- Pushes a sealing ferrule into a valve port and lets a 0.79 mm capillary through. Undone whenever the sample loop is changed.
- Datum: the port's floor. The port has a 10-32 UNF thread (4.83 mm, pitch 0.794) from 6.2 mm to its mouth at 11.2 mm.
- The ferrule's back, 3.4 mm across, stands at 6.3 mm when tight.
- Six ports fan out at 31° from a common axis. Neighbouring port lines are 9.1 mm apart at the mouths and 12.7 mm apart at 18.3 mm from the floor. All may carry equal nuts, turned by an 8 mm spanner.
- A plastic sleeve on the capillary begins 28.9 mm from the floor. The nut must back out of its thread before it meets the sleeve.
- Torque 0.6 N m, at most 1 N m.
- Solvent splashes. 6,000 a year, two on each valve.

The spanner size fixes the hexagon, so the first question is where it can sit. An 8 mm hexagon is 9.24 mm across corners and would all but touch its neighbour at the port mouths, with no room for a spanner. The nut is therefore 18 mm long, which puts the 6 mm hexagon at 18.3 mm and beyond, with 3.8 mm between corners. Its top, at 24.3 mm, is 4.6 mm from the sleeve, enough to leave the 4.4 mm of engaged thread.

- It is turned from 8 mm hexagon bar in 316 stainless.
- A 3.8 mm neck under the hexagon gives the threading tool room to run out. It is the weakest section: 1 N m gives about 97 MPa in shear.
- Only the first 4 mm has a fine 0.9 mm hole to guide the capillary. The rest is 1.7 mm, which avoids a very deep small drilling.
- The tip has a 0.5 mm chamfer to start the thread and a flat end to push the ferrule.

CAD program (CadQuery, mm):

```python
"""Nut. 10-32 fitting; z = 0 is the top of its hexagon."""

import math

import cadquery as cq

EDGE = 0.3
PORT_THREAD_D = 4.83
NUT_AF, NUT_HEX_L, NUT_L, NUT_CHAMFER = 8, 6, 18, 0.7
NUT_NECK_D, NUT_NECK_L, NUT_TIP_L, NUT_BORE_D, NUT_EYE_D, NUT_EYE_L = 3.8, 1.6, 0.5, 1.7, 0.9, 4


def section(*points):
    """Half of a round piece, as (radius, z)."""
    return cq.Workplane("XZ").polyline(points).close()


crown = NUT_AF / 2 - EDGE
crown_cone = section(
    (0, 0),
    (crown, 0),
    (crown + 2 * NUT_CHAMFER, -NUT_CHAMFER),
    (NUT_AF, -NUT_HEX_L),
    (0, -NUT_HEX_L),
).revolve(360, (0, 0), (0, 1))

stem = section(
    (0, -NUT_HEX_L),
    (NUT_NECK_D / 2, -NUT_HEX_L),
    (NUT_NECK_D / 2, -NUT_HEX_L - NUT_NECK_L),
    (PORT_THREAD_D / 2, -NUT_HEX_L - NUT_NECK_L),
    (PORT_THREAD_D / 2, -NUT_L + NUT_TIP_L),
    (NUT_NECK_D / 2, -NUT_L),
    (0, -NUT_L),
).revolve(360, (0, 0), (0, 1))

corner = NUT_AF / 2 / math.cos(math.pi / 6)
hexagon = [
    (corner * math.cos(i * math.pi / 3), corner * math.sin(i * math.pi / 3))
    for i in range(6)
]

nut = (
    cq.Workplane("XY")
    .polyline(hexagon)
    .close()
    .extrude(-NUT_HEX_L)
    .intersect(crown_cone)
    .union(stem)
    .faces(">Z").workplane().hole(NUT_EYE_D)
    .faces("<Z").workplane().hole(NUT_BORE_D, NUT_L - NUT_EYE_L)
)

result = nut
```
